When a cutting torch hits something, its holder ring lifts off, and afterwards it must drop back to exactly the same place. Three of these locators do that, spaced evenly on a 48 mm radius.

Each one stands in an 8 mm reamed hole through a 15 mm aluminium arm. The aluminium ring above must rest on the three locators with its underside 1 mm over the arm. In that underside, over each locator, is a 90° countersink, 7 mm wide at the mouth, which runs into a 4 mm hole. Once the ring is up, only three 5 mm screws in 11 mm holes keep it from straying sideways. They stand on the same radius, each 30° from a locator.

Torch, ring and springs press down with about 100 N, which a tilted ring can put on a single locator. There's dust, and no lubrication. We use 360 a year.

Three 90° cones in matching countersinks centre the ring and let it leave in any direction. The cone is 10 mm wide at its base and 4.5 mm high. Where the ring's underside lies, 1 mm above the arm, it measures 9 mm; its 1 mm tip goes on into the 4 mm hole. The ring's designer is asked to open the three countersinks from 7 to 9 mm at the mouth to match. In a 7 mm one, the ring would sit 1 mm too high.

The cone is this big because of how far the ring can stray. The screws leave it (11 − 5) / 2 = 3 mm of play, and 3.35 mm at a locator if it swings about one screw. A cone 8 mm wide and 3 mm high, with a 2 mm tip, would suit the 7 mm countersink, but they'd find each other only from up to 3.5 − 1 = 2.5 mm off centre. The ring could then come to rest on the flat tips, 2.5 mm too high. The larger cone and countersink catch from 4.5 − 0.5 = 4 mm off.

A collar, 11 mm wide and 0.5 mm thick, lands on the arm. It sets the height, so all three cones stand equally high however hard they're pressed in. The shank is 8.04 mm, a press fit in the reamed hole, and 10 mm long with a small lead-in. A punch with a 90° countersink presses it in, as a flat one would crush the 1 mm tip.

Stainless 304 doesn't rust, and it's harder than the aluminium it meets. The piece is turned from bar, and the cone is cut with the shank in a collet, so the two run true.

The part in build123d (millimetres):

```python
"""Seat cone."""

from build123d import *

CONE_D = 10  # for a countersink 9 wide at the ring's underside
SHANK_D = 8
CONE_SEAT = 10
CONE_COLLAR = (11, 0.5)


def outline(*corners):
    """A sketch through corners (x, y) or (x, y, radius)."""
    with BuildSketch() as sketch:
        Polygon(*[c[:2] for c in corners], align=None)
        for x, y, *radius in corners:
            if radius:
                fillet(sketch.vertices().sort_by_distance((x, y, 0))[0], radius[0])
    return sketch.sketch


def turned(*profile, mode=Mode.ADD):
    """A solid of revolution about z through (diameter, z)."""
    revolve(Plane.XZ * outline(*[(d / 2, z) for d, z in profile]), Axis.Z, mode=mode)


def cone_profile():
    """From the tip, by a collar that seats on the arm, to the pressed shank."""
    d, (collar_d, collar_t) = SHANK_D + 0.04, CONE_COLLAR
    return [(1, collar_t + 4.5), (CONE_D, collar_t), (collar_d, collar_t), (collar_d, 0), (d, 0), (d, 0.5 - CONE_SEAT), (d - 1, -CONE_SEAT)]


profile = cone_profile()
with BuildPart() as part:
    turned((0, profile[0][1]), *profile, (0, profile[-1][1]))

result = part.part
```
